Main equipment plate in a drone's fuselage. It carries two circuit boards and holds up the payload bay. Datum: x from the centreline, y aft from the nose tip, mm.
- Two 10 mm tubes at x ±41, y 218 to 594, rest on its top and carry it.
- Upright frames at y 266.5 to 268 and 490 to 491.5 have slots for x ±32. The battery support meets it from y 152; leads go on to y 540.
- Boards lie against its underside with tall parts upward: 84 × 44 at y 296, M3 points at x ±33.5, ±17 from its centre; 76 × 130 at y 387, M3 points at x ±33.5, ±60.5. The smaller board's USB socket, at x 35, y 299, has lugs that stand up too.
- Bay socket: 18 × 7 at y 462.
- Taped on top: radio, 30 × 44 at x -10, y 222; speed controller, 20 × 36 at x 20, y 511.
- Two sprung hooks, 20 long about y 345, rise at x 50.5 to 52.5, flex 2.6 inward and catch outward by 2. Each pulls 13 N down at 3 g.
- Shell leaves x ±57 at the frames, ±61 at the hooks.
- 500 a year.

This is a flat part with many openings, so I laser-cut it from 1.5 mm phenolic laminate: no tool, and every position comes from one cut. The laminate also insulates against the boards' copper.

The plate is 108 mm wide at the frames and narrows to tongues of 62 mm, which pass through the frames' slots. At the hooks it widens to 120 mm. That leaves 7.4 mm outside each hook window; at 108 mm only 1.4 mm would remain to carry the catch.

Large windows let the boards' parts stand up through the plate. The power board's window is 65 mm wide, but narrows to 56 mm at its ends, which leaves land round the fixing holes. Those are 4.2 mm for pressed-in M3 nuts, so the boards screw on from below with no loose nut above. A window just ahead of the front frame passes the leads of the battery and of a distance sensor below. The other two in the tongues pass no leads and only save weight; they leave the radio and the speed controller their seats.

The part in build123d (millimetres):

```python
"""Deck."""

from build123d import *

CUT = Mode.SUBTRACT
BOND = 0.3
DEEP_TRAVEL = 2.6
BAY_Y = (268, 490)
PLATE = 1.5
DECK_Y = (152, 540)
DECK_X = (54, 60)
TONGUE_X = 31
FRONT_FRAME_Y = BAY_Y[0] - PLATE
SIGNAL_PLUG = (18, 7, 8, 2)
AUTOPILOT, AUTOPILOT_Y, BOARD_SCREW_X, DECK_NUT_D = (84, 44), 296, 33.5, 4.2
AUTOPILOT_HOLES = [(x, y) for x in (-BOARD_SCREW_X, BOARD_SCREW_X) for y in (-17, 17)]
USB_AT = (35, 3)
POWER_BOARD, POWER_BOARD_Y = (76, 130), 387
POWER_HOLES = [(x, y) for x in (-BOARD_SCREW_X, BOARD_SCREW_X) for y in (-60.5, 60.5)]
BAY_HOOK_X = (50.5, 52.5)
BAY_HOOK_Y = (335, 355)
BAY_PLUG_Y = 462


def span(half, mid=0):
    return mid - half, mid + half


def window(x, y, r=2, mode=CUT):
    with Locations((sum(x) / 2, sum(y) / 2)):
        RectangleRounded(abs(x[1] - x[0]), abs(y[1] - y[0]), r, mode=mode)


def holes(places, d):
    with Locations(places):
        Circle(d / 2, mode=CUT)


def plug_window(x, y, size, mode=CUT):
    window(span((size[0] + BOND) / 2, x), span((size[1] + BOND) / 2, y), 1, mode)


BOARD_SCREWS = [(x, AUTOPILOT_Y + y) for x, y in AUTOPILOT_HOLES] + [(x, POWER_BOARD_Y + y) for x, y in POWER_HOLES]

(front, rear), (narrow, wide) = BAY_Y, DECK_X
with BuildPart() as part:
    with BuildSketch() as plan:
        edge = [(TONGUE_X, DECK_Y[0]), (TONGUE_X, front), (narrow, front), (wide, BAY_HOOK_Y[0] - 10), (wide, BAY_HOOK_Y[1] + 10), (narrow, rear), (TONGUE_X, rear), (TONGUE_X, DECK_Y[1])]
        Polygon(*edge, *[(-x, y) for x, y in edge[::-1]], align=None)
        fillet([v for v in plan.vertices() if v.Y in DECK_Y or abs(v.X) == narrow], 3)
        holes(BOARD_SCREWS, DECK_NUT_D)
        plug_window(0, BAY_PLUG_Y, SIGNAL_PLUG)
        window(span(29.5), span(AUTOPILOT[1] / 2 - 1, AUTOPILOT_Y), 1)
        window((20, USB_AT[0] + 2), span(6, AUTOPILOT_Y + USB_AT[1]), 1)  # the USB socket's lugs
        window(span(28), span(POWER_BOARD[1] / 2 - 2, POWER_BOARD_Y), 3)
        window(span(32.5), span(POWER_BOARD[1] / 2 - 10, POWER_BOARD_Y), 1)
        window((-12, 23), (252, FRONT_FRAME_Y - 1), 3)  # battery and distance leads
        window(span(22), (DECK_Y[0] + 14, 195), 6)
        window((-24, 6), (478, 532), 6)
        for side in (1, -1):
            window((side * (BAY_HOOK_X[0] - DEEP_TRAVEL), side * (BAY_HOOK_X[1] + 0.05)), (BAY_HOOK_Y[0] - 1, BAY_HOOK_Y[1] + 1), 0.7)
    extrude(amount=PLATE)

result = part.part
```
